- Holds the corded handset of a treatment chair beside the seat, ready to be taken with one hand.
- It is fixed by a single M5 screw that comes from below, under a flat plastic ledge. The ledge's edge is 17 mm outboard of the screw.
- The handset has a loop at its top: 3 mm thick, with a slot 28 mm wide and 7 high, and a 4.5 mm bar above the slot.
- The handset must not fall off when the chair moves, yet lift off without looking.
- If the cord gets caught, it pulls down with 100 N.
- Hands touch it all day: no sharp edges.
- 1,200 a year.

A strip bent into a J does the whole job. At 26 mm wide it fills the 28 mm slot, so the handset hangs straight. The arm reaches 28 mm out from the screw, which brings the loop clear of the ledge's edge, then drops 11 mm to a trough 7 mm wide for the 3 mm loop. The outer lip stands 4 mm above the trough's floor: a small lift frees the handset, but a jolt does not. Floor and lip together are 6 mm high and pass through the 7 mm slot.

The tug decides the steel. At the 5.5 mm screw hole 20.5 mm of width is left, and the load hangs about 32 mm out: 100 x 32 / 13.7 = 234 MPa. That is practically the yield of S235, so I use 2 mm S355. It is laser cut and formed with 2 mm inside radii, then tumbled to take off the edges and powder coated.

CAD program (FreeCAD, mm):

```python
"""Handset hook."""

import FreeCAD as App
import Part
from FreeCAD import Vector

CLEAR = {4: 4.5, 5: 5.5, 6: 6.6, 8: 9, 10: 11}
HOOK_W, HOOK_T, HOOK_REACH, HOOK_DROP, HOOK_GAP, HOOK_LIP = 26, 2, 28, 11, 7, 4

# The side view of the bent strip: its faces lie half a thickness off the middle line.
near = -HOOK_REACH + HOOK_T / 2
far = -HOOK_REACH - HOOK_T / 2
lip_in = far - HOOK_GAP
lip_out = lip_in - HOOK_T
floor = -HOOK_DROP
bottom = floor - HOOK_T
lip_top = HOOK_LIP - HOOK_DROP

inner_bends = [(near, -HOOK_T), (far, floor), (lip_in, floor)]
outer_bends = [(far, 0), (near, bottom), (lip_out, bottom)]


def at_corners(corners):
    """A test for the edges across the strip that stand on the given corners."""
    def test(edge):
        c = edge.CenterOfMass
        return any(abs(c.y - y) < 0.01 and abs(c.z - z) < 0.01 for y, z in corners)
    return test


profile = [
    (8, 0), (far, 0), (far, floor), (lip_in, floor), (lip_in, lip_top),
    (lip_out, lip_top), (lip_out, bottom), (near, bottom), (near, -HOOK_T), (8, -HOOK_T),
]
points = [Vector(-HOOK_W / 2, y, z) for y, z in profile]
hook = Part.Face(Part.makePolygon(points + points[:1])).extrude(Vector(HOOK_W, 0, 0))
hook = hook.makeFillet(HOOK_T, list(filter(at_corners(inner_bends), hook.Edges)))
hook = hook.makeFillet(2 * HOOK_T, list(filter(at_corners(outer_bends), hook.Edges)))
hook = hook.cut(Part.makeCylinder(CLEAR[5] / 2, HOOK_T + 2, Vector(0, 0, -HOOK_T - 1)))

result = hook
Part.show(result)
```
